- The beam spans a laboratory gantry, and a tool head rolls along it.
- Datum: the beam's axis, at mid-span.
- Ends: it is clamped between two upright plates whose inner faces are 665 mm apart. Each plate has two 5.5 mm holes, 10 mm above and below the axis, for M5 x 20 screws; plate and washer take 7.2 mm.
- Head: four wheels of 21.5 mm with 45° flanks roll above and below the beam, their axles 28.75 mm from the axis.
- A 6 mm belt lies along the top. Belt clamps sit 18 mm from each end, travel stops 26 mm from each end underneath; both take M5.
- Load: 55 N at mid-span, with at most 0.2 mm of sag.
- One per gantry, 20 a year.

Wheels above and below need a V track on both edges, and belt, clamps and stops need a slot. A 20 x 40 T-slot profile in 6063-T6 has all of these, so no separate rail is bought. With the wheels sunk 2 mm into the slots, their axles fit a height of 40 mm, and the profile stands on edge.

That is also the stiff way. Its second moment of area is about 50,000 mm⁴, so 55 N at mid-span gives F·L³/48EI = 0.1 mm. Laid flat it would sag four times as much.

The beam is sawn to 665 mm; this length sets the distance between the end plates. The two core holes at each end are tapped M5, 16 mm deep. The screws reach 12.8 mm in, and two of them at each end keep the beam from turning. Clamps and stops hold by slot nuts, so the length needs no drilling.

The model, in CadQuery:

```python
"""Bridge. Origin on the beam's axis at one end, not at mid-span; z runs along the beam, and y is up."""

import cadquery as cq

CELL, CELL_R, CORE_D = 20, 1.5, 4.2
HALF = CELL / 2
SLOT_MOUTH, SLOT_VEE, SLOT_LIP, SLOT_WIDE, SLOT_FLOOR, SLOT_DEEP = 6.2, 0.9, 1.8, 11, 6, 5.9
CORES, CORE_TAP = [(0, -HALF), (0, HALF)], 16
LEG_X = 300
RAIL_X = LEG_X + CELL
BEARING_W = 5
SPACER_L = 10
PLATE_IN = BEARING_W / 2 + SPACER_L
BRIDGE_L = 2 * (RAIL_X + PLATE_IN)


def mirrored(half):
    """A closed outline from its right half."""
    return half + [(-x, y) for x, y in reversed(half)]


def profile(length):
    """20 x 40 (two cells, long side along y)."""
    slant = (SLOT_WIDE - SLOT_FLOOR) / 2
    slot = mirrored([(SLOT_MOUTH / 2 + SLOT_VEE, HALF), (SLOT_MOUTH / 2, HALF - SLOT_VEE), (SLOT_MOUTH / 2, HALF - SLOT_LIP), (SLOT_WIDE / 2, HALF - SLOT_LIP),
                     (SLOT_WIDE / 2, HALF - SLOT_DEEP + slant), (SLOT_FLOOR / 2, HALF - SLOT_DEEP)])
    groove = cq.Workplane("XY").polyline(slot).close().extrude(length)
    body = cq.Workplane("XY").rect(CELL, 2 * CELL).extrude(length).edges("|Z").fillet(CELL_R)
    for y, turn in [(-HALF, 90), (-HALF, 270), (HALF, 90), (HALF, 270), (HALF, 0), (-HALF, 180)]:
        body = body.cut(groove.rotate((0, 0, 0), (0, 0, 1), turn).translate((0, y, 0)))
    body = body.cut(cq.Workplane("XY").pushPoints(CORES).circle(CORE_D / 2).extrude(length))
    quarter = [(HALF - SLOT_LIP, SLOT_DEEP - SLOT_FLOOR / 2), (SLOT_FLOOR, SLOT_DEEP - SLOT_FLOOR / 2), (SLOT_FLOOR / 2, SLOT_DEEP)]
    cavity = mirrored([(x, -y) for x, y in reversed(quarter)] + quarter)
    return body.cut(cq.Workplane("XY").polyline(cavity).close().extrude(length))


length = BRIDGE_L

result = (
    profile(length)
    .faces("<Z").workplane(origin=(0, 0, 0)).pushPoints(CORES).hole(5, CORE_TAP)
    .faces(">Z").workplane(origin=(0, 0, length)).pushPoints(CORES).hole(5, CORE_TAP)
)
```
